We need the stiff core of an artificial foot, 60 a year. Foam is moulded round it, and its flat top carries the wearer's shank.

Datum: the vertical M10 foot bolt where it crosses that top face.
- The bolt clamps with 10 kN from below, through a steel washer of 34 mm diameter whose upper face lies 20 mm under the datum.
- A toe strip lies flat against the underside, 58 mm down, from 72 mm ahead forward. Two 3.5 mm wood screws hold it, 9 mm either side of the middle and 82 mm ahead, reaching 14 mm in.
- Foam and a heel cushion meet the underside behind that, on a plane that climbs 19° rearward and is 31.6 mm down at the bolt.

The foot leaves room for 110 mm ahead, 45 mm behind and 60 mm of width. Above the strip there is 36 mm of height at 72 mm ahead, and 20 mm at 100 mm.

The front tip takes 1,200 N upward each step, and 4 kN once. Damp gets in.

The bolt squeezes this part with 10,000 / 813 = 12 MPa, and the forefoot bends it. Solid hardwood would take one of the two across its grain. Waterproof beech plywood with its plies upright and lengthwise takes both, and damp hardly moves it. Three 20 mm sheets are glued up, drilled from below while the block is square, then carved from both sides and sealed.

The nose reaches 106 mm ahead and is 53 mm wide over most of its length, with a blunt tip. At 21 mm behind the tip, 1,200 N gives 25 N m on about 2,900 mm³, or 9 MPa. With 4 kN it is about 30 MPa, of an expected 35 to 40.

A 35 mm counterbore takes the washer and leaves 20 mm of wood above it, with a 10.5 mm bolt hole. The sloping underside starts with a short 45° ramp, so that the foam under it doesn't run out to a feather edge. Two 2.4 mm pilots, 14.5 mm deep, guide the strip's screws.

The part in build123d (millimetres):

```python
"""Keel. z runs up the foot bolt, and the toes point toward -y. The origin lies 80 below the brief's datum, which is at z = ankle_z."""

import functools
import math
from bisect import bisect
from itertools import accumulate, pairwise
from build123d import *

ankle_z = 80
keel_base_z = 22
keel_rows = [  # y, half width, height above the base, fullness
    (-106, 14, 7, 2), (-105, 19, 10.5, 2), (-101, 24, 15, 2), (-94, 26.5, 18.8, 2), (-72, 26.5, 32.5, 2), (-48, 24.5, 56, 2.2),
    (-22, 24, 89, 2.6), (5, 24.5, 101, 2.6), (24, 22, 91, 2.6), (34, 16, 79, 2.6), (38, 7, 69, 2.6),
]
keel_rise_y, keel_rise = -72, 19  # where the keel's underside starts to climb toward the heel, and its angle
keel_ramp_l, keel_ramp_h = 2.5, 2.5  # it starts steeply, so that the foam under it is thick enough to fill
strip_w = 56
strip_screws = [(-9, -82), (9, -82)]
strip_pilot_d = 2.4
strip_pilot_l = 14.5
wedge_rear_y = 49
bolt_hole_d, bolt_seat_d, bolt_seat_z = 10.5, 35, 60
BOTTOM = (Align.CENTER, Align.CENTER, Align.MIN)


def fair(rows, knots=None):
    """The batten curve (natural cubic spline) through rows of sizes; knots default to the first column."""
    knots = knots or [row[0] for row in rows]
    gaps = [b - a for a, b in pairwise(knots)]
    bend = [[0.0] * len(rows[0]) for _ in rows]
    for _ in range(30):
        for k, (g, h) in enumerate(pairwise(gaps), 1):
            around = zip(rows[k - 1], rows[k], rows[k + 1], bend[k - 1], bend[k + 1])
            bend[k] = [(6 * ((c - b) / h - (b - a) / g) - g * p - h * q) / (2 * (g + h)) for a, b, c, p, q in around]

    def row_at(t):
        k = min(max(bisect(knots, t) - 1, 0), len(gaps) - 1)
        v = (t - knots[k]) / gaps[k]
        u = 1 - v
        ends = zip(rows[k], rows[k + 1], bend[k], bend[k + 1])
        return [u * a + v * b + ((u**3 - u) * p + (v**3 - v) * q) * gaps[k] ** 2 / 6 for a, b, p, q in ends]

    return row_at


def run(rows, column):
    """Distance along the outline that the first column and another one draw."""
    return [0, *accumulate(math.hypot(b[0] - a[0], b[column] - a[column]) for a, b in pairwise(rows))]


def steps(start, end, count):
    return [start + (end - start) * k / count for k in range(count + 1)]


def oval(angle, fullness, half_x=1, half_y=1):
    """Radius of an oval at that angle; fullness 2 is an ellipse, 3 is nearer a rectangle."""
    c, s = math.cos(math.radians(angle)), math.sin(math.radians(angle))
    return (abs(c / half_x) ** fullness + abs(s / half_y) ** fullness) ** (-1 / fullness)


def polar(angle, radius):
    return radius * math.cos(math.radians(angle)), radius * math.sin(math.radians(angle))


def curve(points, closed=False):
    return Edge.make_spline([Vector(p) for p in points], periodic=closed, parameters=list(range(len(points) + closed)))


def keel_underside(y):
    """The height of the keel's sloping underside."""
    return keel_base_z + keel_ramp_h + (y - keel_rise_y - keel_ramp_l) * math.tan(math.radians(keel_rise))


@functools.cache
def keel_blank():
    knots = run(keel_rows, 1)
    row_at = fair(keel_rows, knots)
    sections = []
    for y, half, height, fullness in map(row_at, steps(0, knots[-1], 36)):
        points = [polar(angle, oval(angle, fullness)) for angle in steps(0, 180, 24)]
        arch = curve([(half * u, y, keel_base_z + height * v) for u, v in points])
        sections.append(Wire([arch, Edge.make_line(arch @ 1, arch @ 0)]))
    with BuildPart() as blank:
        add(Solid.make_loft(sections))
        split(bisect_by=Plane.XY.offset(ankle_z), keep=Keep.BOTTOM)
        with BuildSketch(Plane.YZ):
            slope = [(y, keel_underside(y)) for y in (wedge_rear_y, keel_rise_y + keel_ramp_l)]
            Polygon((keel_rise_y - keel_ramp_l, keel_base_z - keel_ramp_h), (wedge_rear_y, keel_base_z - keel_ramp_h), *slope, align=None)
        extrude(amount=strip_w, both=True, mode=Mode.SUBTRACT)
    return blank.part


with BuildPart() as keel:
    add(keel_blank())
    Cylinder(bolt_hole_d / 2, ankle_z, align=BOTTOM, mode=Mode.SUBTRACT)
    Cylinder(bolt_seat_d / 2, bolt_seat_z, align=BOTTOM, mode=Mode.SUBTRACT)
    with Locations(*[(x, y, keel_base_z) for x, y in strip_screws]):
        Cylinder(strip_pilot_d / 2, strip_pilot_l, align=BOTTOM, mode=Mode.SUBTRACT)

result = keel.part
```
